This screw drives a scissor jack and is turned by the car's own crank. Positions run from the face where it presses on its thrust bearing.

- Bearing: 15 mm bore, 7.5 mm high, to be centred on the screw.
- Behind it, a cross-piece with a 14.3 mm hole, its axis at 19 mm.
- Nut: Tr14x3 right hand, in a 25 mm round body whose axis travels from 365 mm (closed) to 212 mm (raised). The screw must stop it at the closed end and never leave it.
- A tube of 15 mm bore lies over the screw from 32 to 200 mm. It is squeezed on later and needs a step to push against, away from the nut.
- Crank socket, on the other side of the face: 15 mm round stub, 6 mm cross pin, 9 mm from the pin's axis to the first shoulder.
- 24 kN pull with 37.5 N m at worst.
- Greased, stored damp. 200,000 a year.

Bearing, cross-piece, tube and nut all go on from the far end, so the diameters step down from the collar: 19 mm collar, 14.9 mm neck for the bearing, then a 12.5 mm shank. The thread is rolled on the same 12.5 mm wire, its pitch diameter, and rises to 14 mm. That rise, at 191 mm, is the step the tube pushes against.

The 10.5 mm core sees 24 kN / 86.6 mm² = 277 MPa tension and 165 MPa shear, about 400 MPa combined. Drawn C45 yields at roughly 500.

The tip is pinched to 18 x 7.5 mm from 377.6 mm on, where the nut's outer face arrives when closed. It stops the nut and keeps the screw in it. This is done after the screw has passed the nut.

The head is upset, then neck and stub are turned and the pin hole is drilled 9 mm from the collar. Blackening and oil protect the thread, where paint would foul it.

The model, in CadQuery:

```python
"""Lead screw. Along +z from the face of the collar; the pinched tip lies along the nut's axis when it meets the nut."""

from math import cos, radians, tan
import cadquery as cq

ARM = 160  # lower arm, rivet to trunnion
LOWER_ANGLE = 10
PIVOT_X = 15
REACH = ARM * cos(radians(LOWER_ANGLE))
ELBOW_X = PIVOT_X + REACH
WASHER = (15, 28, 2.5)
TRUNNION_D = 25
FLAT = 9
SCREW_D, LEAD, FLANK, CORE_D = 14, 3, 30, 10.5
BEARING_H = 7.5
COLLAR_X = -ELBOW_X - FLAT - WASHER[2] - BEARING_H
NUT_AT = ELBOW_X - COLLAR_X
SHANK_D = SCREW_D - LEAD / 2
NECK_D, NECK_L = 14.9, 3  # centres the bearing
COLLAR_D, COLLAR_H = 19, 3
HEAD_D, HEAD_H, HEAD_EDGE, HEAD_FILLET = 15, 15.5, 0.8, 0.4
PIN_D = 6
PIN_TILT = 40
PIN_AT = 12  # room for the socket to hook behind the pin, and to slope clear of the road
SHUT = 1  # the nut's travel left until the jack is closed
PINCH_W, PINCH_T, PINCH_L = 18, 7.5, 7  # the pinched tip meets the nut when closed
PINCH_AT = NUT_AT + TRUNNION_D / 2 + SHUT
SLEEVE_L = 168
END_PLAY = 0.3
OVER_THREAD = 9
SLEEVE_X = -ELBOW_X + TRUNNION_D / 2 + END_PLAY
THREAD_FROM = SLEEVE_X - COLLAR_X + SLEEVE_L - OVER_THREAD


def thread_groove():
    """One right-hand turn of the trapezoidal groove, from z = 0 on +x; it is half a pitch wide at the shank's diameter."""
    side = [(d / 2, LEAD / 4 + (d - SHANK_D) / 2 * tan(radians(FLANK / 2))) for d in (CORE_D, SCREW_D + 0.4)]
    helix = cq.Wire.makeHelix(LEAD, LEAD, CORE_D / 2)
    return (
        cq.Workplane("XZ")
        .polyline([(r, -z) for r, z in side] + side[::-1])
        .close()
        .sweep(cq.Workplane(obj=helix), isFrenet=True)
    )


top, head, collar, neck, shank, crest = -COLLAR_H - HEAD_H, HEAD_D / 2, COLLAR_D / 2, NECK_D / 2, SHANK_D / 2, SCREW_D / 2
body = (
    cq.Workplane("XZ")
    .moveTo(0, top)
    .lineTo(head - HEAD_EDGE, top)
    .lineTo(head, top + HEAD_EDGE)
    .lineTo(head, -COLLAR_H - HEAD_FILLET)
    .tangentArcPoint((HEAD_FILLET, HEAD_FILLET))
    .lineTo(collar, -COLLAR_H)
    .lineTo(collar, 0)
    .lineTo(neck, 0)
    .lineTo(neck, NECK_L)
    .lineTo(shank, NECK_L)
    .lineTo(shank, THREAD_FROM)
    .lineTo(crest, THREAD_FROM)
    .lineTo(crest, PINCH_AT)
    .lineTo(0, PINCH_AT)
    .close()
    .revolve(360, (0, 0), (0, 1))
    .rotate((0, 0, 0), (0, 0, 1), 45)
)

groove = thread_groove().val()
grooves = cq.Workplane().newObject(
    [groove.moved(cq.Location((0, 0, z))) for z in range(round(THREAD_FROM), int(PINCH_AT) + LEAD, LEAD)]
)
pin_hole = cq.Workplane("XZ", origin=(0, 0, -PIN_AT)).circle(PIN_D / 2).extrude(HEAD_D, both=True)
pinch = (
    cq.Workplane("XY", origin=(0, 0, PINCH_AT))
    .slot2D(PINCH_W, PINCH_T, 90 - PIN_TILT + 360 * SHUT / LEAD)
    .extrude(PINCH_L)
)

result = body.cut(grooves).cut(pin_hole).union(pinch)
```
